Design the clockwise propeller (seen from above) for a caged indoor quadcopter. It goes straight on a motor shaft. Heights are from the top of the motor can.

- Shaft: smooth, 0.8 mm diameter, tip at 5.0 mm.
- Thrust: 17 gf upward at 45,000 rpm, for no more than 0.7 mN m.
- Below: a fixed cap 8.6 mm across, top at 0.95 mm.
- Around: nearest fixed post 19.2 mm from the axis.
- Above: fixed ribs at 7.6 mm over the axis, 6.6 mm at 6 mm radius and 5.3 mm at 18 mm radius.
- It must hold by itself on the shaft, yet come off with a finger pinch for repair.
- It will hit things: no sharp tips.
- 400,000 a year.

Two blades of 18 mm radius leave 1.2 mm to the nearest post. Each falls from leading to trailing edge by 2.1 mm over a 5.1 mm chord near the hub (22°) and by 1.4 mm over 6.9 mm further out (11°), since the outer blade moves faster. Thrust remains to be tested.

The material is PA6, injection moulded. Blades are 0.75 mm thick in the middle and 0.45 mm at the edges, so that they fill. At 45,000 rpm a 0.07 g blade centred at 10.7 mm pulls 17 N on about 2.5 mm² of root, or 7 MPa, which nylon carries easily. Tips are rounded to 2.7 mm.

The hub's bore is 3.9 mm deep. Its lower part, 0.83 mm, only guides; the top 1.4 mm is 0.75 mm and grips. Peak torque needs 0.7 mN m / 0.4 mm = 1.75 N there. The short grip keeps removal easy, and a 0.55 mm vent lets air out.

The model, in CadQuery:

```python
"""Propeller A."""

import math
import cadquery as cq

DRAFT = 0.6
PROP_R = 18
HUB_D = 4.3
HUB_H = 4.7
HUB_ROUND = 0.9
HUB_VENT_D = 0.55
HUB_BORE, HUB_DEPTH, HUB_GRIP, HUB_PILOT_D = 0.75, 3.9, 1.4, 0.83
BLADE = [(1.1, 3.4, 2.1), (4.6, 5.1, 2.1), (8.1, 6.2, 2.0), (11.6, 6.8, 1.7), (15.1, 6.9, 1.4), (18.6, 6.3, 1.1)]
BLADE_Z, BLADE_CAMBER, TIP_ROUND = 1.6, 0.06, 2.7
BLADE_T, BLADE_EDGE_T = 0.75, 0.45  # thick enough to fill


def tan(degrees):
    return math.tan(math.radians(degrees))


def blade_plane(radius):
    """Across the blade: x runs from the leading to the trailing edge, and y is up."""
    return cq.Workplane("YZ", origin=(radius, 0, BLADE_Z))


def blade():
    """One blade of hand A along +x: cambered sections, lofted, with a rounded tip."""
    sections = []
    for radius, chord, fall in BLADE:
        section = (
            blade_plane(radius)
            .moveTo(-chord / 2, (fall + BLADE_EDGE_T) / 2)
            .threePointArc((0, chord * BLADE_CAMBER + BLADE_T / 2), (chord / 2, (BLADE_EDGE_T - fall) / 2))
            .lineTo(chord / 2, (-BLADE_EDGE_T - fall) / 2)
            .threePointArc((0, chord * BLADE_CAMBER - BLADE_T / 2), (-chord / 2, (fall - BLADE_EDGE_T) / 2))
            .close()
        )
        sections.append(section.val())
    body = cq.Workplane(obj=cq.Solid.makeLoft(sections))

    half_width = (BLADE[-2][1] + 0.3) / 2
    corner_x = math.sqrt(PROP_R**2 - half_width**2)
    plan = (
        cq.Workplane("XY")
        .moveTo(-corner_x, -half_width)
        .lineTo(corner_x, -half_width)
        .threePointArc((PROP_R, 0), (corner_x, half_width))
        .lineTo(-corner_x, half_width)
        .threePointArc((-PROP_R, 0), (-corner_x, -half_width))
        .close()
        .extrude(HUB_H)
        .edges("|Z")
        .fillet(TIP_ROUND)
    )
    return body.intersect(plan)


def make_propeller_a():
    """Turns clockwise seen from above. Its bore guides the smooth 0.8 mm shaft, and only its top end is 0.05 tight, so that a pinch pulls it off. Here z = 0 is the hub's lower face, 1.15 mm above the top of the motor can."""
    top_r = HUB_D / 2 - HUB_H * tan(DRAFT)
    propeller = (
        cq.Workplane("XZ")
        .polyline([(0, 0), (HUB_D / 2, 0), (top_r, HUB_H), (0, HUB_H)])
        .close()
        .revolve(360, (0, 0, 0), (0, 1, 0))
        .faces(">Z")
        .edges()
        .fillet(HUB_ROUND)
    )
    one_blade = blade()
    propeller = propeller.union(one_blade).union(one_blade.rotate((0, 0, 0), (0, 0, 1), 180))

    for diameter, depth in [(HUB_BORE, HUB_DEPTH), (HUB_PILOT_D, HUB_DEPTH - HUB_GRIP), (HUB_VENT_D, HUB_H)]:
        propeller = propeller.cut(cq.Workplane("XY").circle(diameter / 2).extrude(depth))
    lead_in = cq.Solid.makeCone(HUB_PILOT_D / 2 + 0.3, HUB_PILOT_D / 2, 0.3)
    return propeller.cut(cq.Workplane(obj=lead_in))


result = make_propeller_a()
```
